Under the door of a 600 kg indoor cabinet a sill joins the front posts. Datum: middle of the cabinet, door face y 0, floor z 0; mm.

- The posts' front faces, y 0 to 2, begin at x ±344.
- The door's lower edge is at z 153, y 0 to 20.
- The lower pivot stands at x 366.5, y 10: a shoulder screw, M8 with a 10 shoulder, seated at z 150. Its threaded block lies underneath. The door weighs about 25 kg.
- Side door stops end at z 152, y 24 to 26, with inner edges at x ±366.
- The floor's front rim lies at y 2, z 100 to 120.
- A guard's foot passes behind the door at z 168.
- Pallet forks, 540 over their outsides and 85 high, enter below and lift here with 2.9 kN.
- No 2.5 mm probe may pass under the door.
- 200 a year.

Forks below and a door above set this section. It is 2 mm steel sheet, laser cut, folded, welded between the posts and powder coated.

The front face runs from z 150 down to 88, which leaves 3 mm over the forks. A flange 24 mm deep gives them a surface to lift on. Each fork pushes with 1,450 N, 74 mm inside the post's edge. That makes 107 N m on a section of about 3,900 mm³, or 27 MPa.

The top is a ledge with a 15 mm flange standing up behind the door. It overlaps the door by 12 mm, so a probe pushed through the 3 mm gap meets steel.

The pivot lies beyond the posts' inner edges. The ledge therefore runs on as ears behind the posts' faces, to x ±381. The pivot hole is drilled 8.2 mm, because the screw's 10 mm shoulder seats on its rim; a usual 9 mm hole would leave only half a millimetre all round.

CAD program (build123d, mm):

```python
"""Sill; z = 0 is its top, 150 above the floor."""

from itertools import pairwise
from build123d import *

UP = (0, 0, 1)
BACK = (0, 1, 0)
RIGHT = (1, 0, 0)
CUT = Mode.SUBTRACT
SKIN = 1.5
FRAME = 2
BEND_RADII = {SKIN: 2}
SHOULDER_HOLE = 8.2
WIDTH = 800
HALF = WIDTH / 2
POST_FACE = 19
REBATE = 24
STOP_FLANGE = 15
FOOT_WIDTH = 56
FOOT_HEIGHT = 88
SILL_TOP = 150
SPAN_X = WIDTH - 2 * FOOT_WIDTH
DOOR_SIDE_GAP = 4.5
DOOR_DEPTH = 20
DOOR_WIDTH = WIDTH - 2 * (POST_FACE + DOOR_SIDE_GAP)
PIVOT_X, PIVOT_Y = (DOOR_WIDTH - DOOR_DEPTH) / 2, DOOR_DEPTH / 2


def spread(count, pitch, middle=0):
    return [middle + pitch * (k - (count - 1) / 2) for k in range(count)]


def grid(us, vs):
    return [(u, v) for u in us for v in vs]


def block(x0, x1, y0, y1, z0, z1, mode=Mode.ADD):
    with Locations(((x0 + x1) / 2, (y0 + y1) / 2, (z0 + z1) / 2)):
        Box(abs(x1 - x0), abs(y1 - y0), abs(z1 - z0), mode=mode)


def pads(wide, high, z0, z1, points=((0, 0),), mode=Mode.ADD):
    with Locations(*[(x, y, (z0 + z1) / 2) for x, y in points]):
        Box(wide, high, abs(z1 - z0), mode=mode)


def rounds(d, z0, z1, points=((0, 0),), mode=Mode.ADD):
    with Locations(*[(x, y, (z0 + z1) / 2) for x, y in points]):
        Cylinder(d / 2, abs(z1 - z0), mode=mode)


def along(axis, section, start, end, mode=Mode.ADD):
    """Extrudes a section drawn in (y, z), (x, z) or (x, y) along x, y or z."""
    plane, way = {"x": (Plane.YZ.offset(start), RIGHT), "y": (Plane.XZ.offset(-start), BACK), "z": (Plane.XY.offset(start), UP)}[axis]
    extrude(plane * section, amount=end - start, dir=way, mode=mode)


def folded(t, *corners):
    """The section of sheet folded square at each corner; the metal lies to the left of the way."""
    face, radius = [Vector(*corner) for corner in corners], BEND_RADII.get(t, t)
    lefts = [Vector(UP).cross(b - a).normalized() * t for a, b in pairwise(face)]
    other = [face[0] + lefts[0], *[p + m + n for p, m, n in zip(face[1:], lefts, lefts[1:])], face[-1] + lefts[-1]]
    with BuildSketch() as sketch:
        Polygon(*face, *other[::-1], align=None)
        for p, q, m, n in zip(face[1:], other[1:], lefts, lefts[1:]):
            outer, inner = (p, q) if m.cross(n).Z > 0 else (q, p)
            fillet(sketch.vertices().sort_by_distance(outer)[0], radius + t)
            fillet(sketch.vertices().sort_by_distance(inner)[0], radius)
    return sketch.sketch


high = SILL_TOP - FOOT_HEIGHT

stop, reach = ((REBATE, STOP_FLANGE), (REBATE, 0)), HALF - POST_FACE
with BuildPart() as part:
    along("x", folded(FRAME, *stop, (0, 0), (0, -high), (REBATE, -high)), -SPAN_X / 2, SPAN_X / 2)
    along("x", folded(FRAME, *stop, (2 * FRAME, 0)), STOP_FLANGE + FRAME - reach, reach - STOP_FLANGE - FRAME)
    block(-reach, reach, 2 * FRAME, REBATE - FRAME, -FRAME, 0)
    pads(STOP_FLANGE, 2 * FRAME, -FRAME, 0, grid(spread(2, 2 * reach - STOP_FLANGE), [REBATE]))  # under the side door stops' ends
    rounds(SHOULDER_HOLE, -FRAME, 0, [(PIVOT_X, PIVOT_Y)], CUT)

result = part.part
```
